- When a simulator's linkage is set, a screw locks the actuator's lever at mid-travel. This part is the fixed side of that lock.
- Fixed carrier: aluminium, with a reamed hole 12 across and 13 deep.
- Lever: its back passes 18 mm in front of the carrier's face; it is 36 thick over a fork, two cheeks of 9 with 18 between them, and both have a 6.1 mm hole on the same axis.
- Screw: M6 × 60, threaded up to its head, put in from the lever's front by hand.
- Load: sideways force from hands on the linkage, with the drive off.
- Room: a washer on the lever comes within 12 mm of the axis.
- 300 a year; each must stay in place for its unit's life.

An M6 screw that crossed an 18 mm gap would bend under a side load. The boss therefore reaches out to 17 mm and leaves 1 mm to the lever, which loads the screw almost purely in shear.

It is turned, drilled, tapped and parted from C45 bar in one chucking. Steel keeps the thread sound through repeated use. A 12.04 mm spigot, 12 mm long, is pressed into the carrier up to a 16 mm shoulder; no further fastener is needed.

The M6 thread fills only the outer 12 mm, two diameters, right behind the lever. Behind it the hole opens to 6.6 mm, so the long screw's end runs free. At 8 mm radius the boss clears the passing washer by 4 mm.

The model, in CadQuery:

```python
"""Rigging boss. Reaches across to the lever, so that the rigging screw is loaded in shear, not bent.
z runs toward the lever; the carrier's face is at z = 92."""

import cadquery as cq

CLEAR = {2.5: 2.9, 3: 3.4, 4: 4.5, 5: 5.5, 6: 6.6, 8: 9, 10: 11}
EDGE = 0.5  # lead-in chamfers and broken edges
LEVER_IN = 110
CARRIER_FACE = 92
RIG_THREAD = 12
BOSS_R, BOSS_SPIGOT_R, BOSS_PRESS, BOSS_FOOT, BOSS_END = 8, 6, 0.04, 80, LEVER_IN - 1

boss = (
    cq.Workplane("XY", origin=(0, 0, BOSS_FOOT))
    .circle(BOSS_SPIGOT_R + BOSS_PRESS / 2)
    .extrude(CARRIER_FACE - BOSS_FOOT)
    .faces("<Z").edges().chamfer(EDGE)
    .faces(">Z").workplane()
    .circle(BOSS_R)
    .extrude(BOSS_END - CARRIER_FACE)
    .faces(">Z").workplane()
    .hole(6)
    .faces("<Z").workplane()
    .hole(CLEAR[6], BOSS_END - RIG_THREAD - BOSS_FOOT)
)

result = boss
```
